- Cover for the shoulder motor that stands out from the right side of a robot's turret.
- Datum: the shoulder axis; z is the distance from the arm's middle plane.
- Turret's cheek: 96 mm across, z = 46.2 to 64. Its neck joins it from 20 mm below the axis downward. The upper arm's plate turns beside it, up to z = 44.35.
- Drive: a rim 96 mm across from z = 64 to 70. From there to z = 105 it is 78 mm across, with four ribs 10 mm wide that reach out to 96 mm, at 45° to the vertical. Then 76 mm; it ends at z = 160.8.
- M3 threads in the drive's rim at z = 67, 15° above and below straight back.
- A sensor 4 mm across points straight back at z = 58.5 and ends 50 mm from the axis. Motor leads leave straight back, between z = 110 and 125.
- A rear cowl wraps the cover at 51.7 mm radius. Its tip needs two screw points at z = 80 and 144, below the axis and 30° forward of straight down.
- It must slide on along the axis with the leads connected.
- 120 a year; knocks only.

The drive is 96 mm across and the cowl leaves 103.4 mm, so the drum is 102 mm outside with a 2.8 mm wall. Inside, 0.2 mm is left round the drive's rim, which centres it. Over the painted cheek the bore opens to 98.4 mm, so it can't bind there. The open edge, at z = 45.8, reaches 0.4 mm past the cheek and stays 1.45 mm clear of the upper arm's plate.

A slot 10 mm wide runs along the back from the open edge to z = 128. The drum can slide on past the sensor and the connected leads, and the cowl hides the slot. The lower part of the open end is cut away to z = 64.5 for the neck.

The end wall is 2.4 mm thick with a 3 mm bevel outside, and stays 0.8 mm clear of the drive. Two 3.4 mm holes take the fixing screws. For the cowl's tip I add two inner bosses of 8 mm with 2.3 mm holes, since the wall alone is too thin for tapping screws. They pass beside the drive's ribs. It is printed in ABS, filled and painted.

The part in build123d (millimetres):

```python
"""Right drum."""

from math import cos, radians, sin
from build123d import *

CLEARANCE = {2: 2.4, 2.5: 2.9, 3: 3.4, 4: 4.5, 5: 5.5, 6: 6.6, 8: 9}
CHEEK_IN = 45.5
CHEEK_OUT = 64
DRUM_D, DRUM_END, DRUM_WALL, DRUM_SCREWS = 102, 164, 2.8, (-15, 15)
COWL_TIP_ANGLE = 240
COWL_TIP_SCREWS = (80, 144)
HIGH = (Align.CENTER, Align.CENTER, Align.MAX)


def facing(origin, way, x=None):
    """A place at origin whose z points the given way."""
    return Location(Plane(origin, x_dir=x, z_dir=way))


def half_section(*points, lead=0):
    """The half section of a round piece, from (diameter, z) corners; outside corners get a lead-in."""
    corners = [Vector(d / 2, 0, z) for d, z in points]
    turn = sum(a.cross(b).Y for a, b in zip(corners, corners[1:] + corners[:1]))
    outline = []
    for a, b, c in zip(corners[-1:] + corners[:-1], corners, corners[1:] + corners[:1]):
        back, on = a - b, c - b
        if lead and b.X > 0 and abs(back.dot(on)) < 1e-6 and on.cross(back).Y * turn > 0 and min(back.length, on.length) > 2.5 * lead:
            outline += [b + back.normalized() * lead, b + on.normalized() * lead]
        else:
            outline.append(b)
    return Face(Wire.make_polygon(outline))


def sink(*points):
    """Cuts a round hollow of that half section at each of the current places."""
    add(Solid.revolve(half_section(*points), 360, Axis.Z), mode=Mode.SUBTRACT)


def drilled(d, depth, above=0):
    sink((0, above), (d, above), (d, -depth), (0, -depth))


def block(x, y, z, mode=Mode.ADD):
    """A box between the given limits."""
    with Locations((sum(x) / 2, sum(y) / 2, sum(z) / 2)):
        Box(abs(x[1] - x[0]), abs(y[1] - y[0]), abs(z[1] - z[0]), mode=mode)


def on_arc(centre, radius, angle, z):
    """A place on an upright round wall: z points outward and y up."""
    out = Vector(cos(radians(angle)), sin(radians(angle)))
    return facing(Vector(*centre, z) + out * radius, out, (-out.Y, out.X, 0))


def drum_screw_places(d, z):
    return [on_arc((0, 0), d / 2, angle, z) for angle in DRUM_SCREWS]


def make_drum():
    """Covers a drive. Its z is the distance from the arm's middle plane, x points to the rear and y down. The right drum is its mirror image, with y up."""
    start, bore = CHEEK_IN + 0.3, DRUM_D - 2 * DRUM_WALL
    with BuildPart() as drum:
        revolve(half_section((bore + 2, start), (DRUM_D, start), (DRUM_D, DRUM_END - 3), (DRUM_D - 6, DRUM_END), (0, DRUM_END), (0, DRUM_END - 2.4), (bore - 3, DRUM_END - 2.4), (bore, DRUM_END - 4), (bore, CHEEK_OUT), (bore + 2, CHEEK_OUT - 1)), Axis.Z)
        block((-60, 60), (17, 60), (start, CHEEK_OUT + 0.5), Mode.SUBTRACT)  # the cheek's neck
        block((40, 60), (-5, 5), (start, 128), Mode.SUBTRACT)  # way of the leads, under the cowl
        with Locations(*drum_screw_places(DRUM_D, CHEEK_OUT + 3)):
            drilled(CLEARANCE[3], 4)
        with Locations(*[on_arc((0, 0), DRUM_D / 2, -COWL_TIP_ANGLE, z) * Pos(0, 0, -1) for z in COWL_TIP_SCREWS]):  # bosses for the cowl's tip
            Cylinder(4, 7, align=HIGH)
            drilled(2.3, 7, above=1)
    return drum.part


result = mirror(make_drum(), Plane.XZ)
```
